The front shroud closes a plastic pump impeller and forms its inlet. It turns with the impeller at 2,760 rpm in clean water and must be joined to it permanently and tightly along every vane.

Zero is the plane where shroud and vane passages meet; heights run toward the suction.

- Impeller, PP-GF30: 108 mm across, six vanes. Each is an arc through radii 22, 35 and 52 mm at -8, -55 and -105 degrees, anticlockwise positive seen from the suction side. The vanes are 1.84 mm thick at zero and continue 1 mm higher.
- Wear ring: loose stainless ring, 40.45 mm bore, from 3 to 4.5 mm. It limits backflow round the inlet.
- Stage wall: underside at 3.5 mm, with a 42.2 mm hole that ends at 7.5 mm. The inlet must reach through it.
- Fixed ribs beyond the wall begin at 10.2 mm.

Five go into each pump, so 100,000 a year.

The joint to the vanes governs this part. To weld ultrasonically it must melt like the impeller, so it is moulded in the same PP-GF30.

Six curved grooves match the vanes. For the first 0.3 mm they are 1.95 mm wide, so the 1.84 mm vanes drop in and line up. Below that they narrow to 1.45 mm, and the weld melts about 0.2 mm off each flank as the vane sinks to the full 1 mm. This shear joint seals along the whole vane. The disc is 2 mm thick, which leaves 1 mm under the grooves and 1.5 mm to the stage wall.

The neck tapers to 40 mm outside at its tip. Within the wear ring it is about 40.1 mm, so it runs there with 0.16 to 0.18 mm a side. It is 8.2 mm high: 0.7 mm past the stage wall, and 2 mm short of the fixed ribs. Its bore is 36 mm, with a 2.5 mm radius where the water turns outward into the passages.

The grooves and the neck face opposite ways along the axis, so the mould needs no slides.

The part in OpenSCAD (millimetres):

```openscad
// Shroud.

$fn = 144;

STAGE_L = 25;
IMPELLER_R = 54;
NECK_R = 20;
VANE_Z = 13;
VANE_H = 4.5;
DISC = 2;
NECK_H = STAGE_L - VANE_Z - VANE_H + 0.7;
eps = 0.01;

VANE = [[22, -8], [35, -55], [52, -105]];  // a 15 degree exit keeps the shaft power to 1 kW at any flow
VANES = 6;
TONGUE = 1;

function polar(r, degrees) = r * [cos(degrees), sin(degrees)];

function arc(centre, r, from, to, steps = 12) =
    [for (i = [0:steps]) centre + polar(r, from + (to - from) * i / steps)];

// The arc that rounds corner p between its neighbours a and b.
function rounded(a, p, b, r) =
    let (
        u = (a - p) / norm(a - p),
        v = (b - p) / norm(b - p),
        half = acos(u * v) / 2,
        centre = p + (u + v) / norm(u + v) * r / sin(half),
        start = p + u * r / tan(half) - centre,
        from = atan2(start.y, start.x)
    )
    arc(centre, r, from, from - sign(cross(u, v)) * (180 - 2 * half));

// A polygon; a third number rounds that corner.
module outline(corners) {
    n = len(corners);
    xy = [for (c = corners) [c[0], c[1]]];
    polygon([
        for (i = [0:n - 1])
            each len(corners[i]) == 3
                ? rounded(xy[(i + n - 1) % n], xy[i], xy[(i + 1) % n], corners[i][2])
                : [xy[i]]
    ]);
}

// A curved blade through three (r, degrees) spots.
module vane(thickness, spots) {
    a = polar(spots[0][0], spots[0][1]);
    b = polar(spots[1][0], spots[1][1]);
    c = polar(spots[2][0], spots[2][1]);
    d = b - a;
    e = c - a;
    centre = a + [e.y * (d * d) - d.y * (e * e), d.x * (e * e) - e.x * (d * d)] / (2 * cross(d, e));
    r = norm(a - centre);
    from = atan2(a.y - centre.y, a.x - centre.x);
    to = atan2(c.y - centre.y, c.x - centre.x);
    turn = 180 * sign(to - from);
    polygon(concat(
        arc(centre, r + thickness / 2, from, to, 48),
        arc(c, thickness / 2, to, to + turn),
        arc(centre, r - thickness / 2, to, from, 48),
        arc(a, thickness / 2, from + turn, from + 2 * turn)
    ));
}

module groove(thickness, depth) {
    translate([0, 0, -eps])
        linear_extrude(depth + eps)
            vane(thickness, VANE);
}

difference() {
    rotate_extrude()
        outline([
            [NECK_R - DISC, 0, 2.5],
            [IMPELLER_R, 0],
            [IMPELLER_R, DISC],
            [NECK_R + 0.08, DISC, 0.5],
            [NECK_R, NECK_H],
            [NECK_R - DISC - 0.1, NECK_H]
        ]);
    for (i = [0:VANES - 1])
        rotate([0, 0, i * 360 / VANES]) {
            groove(1.95, 0.3);
            groove(1.45, TONGUE);  // shear joint: the weld melts 0.2 off each flank
        }
}
```
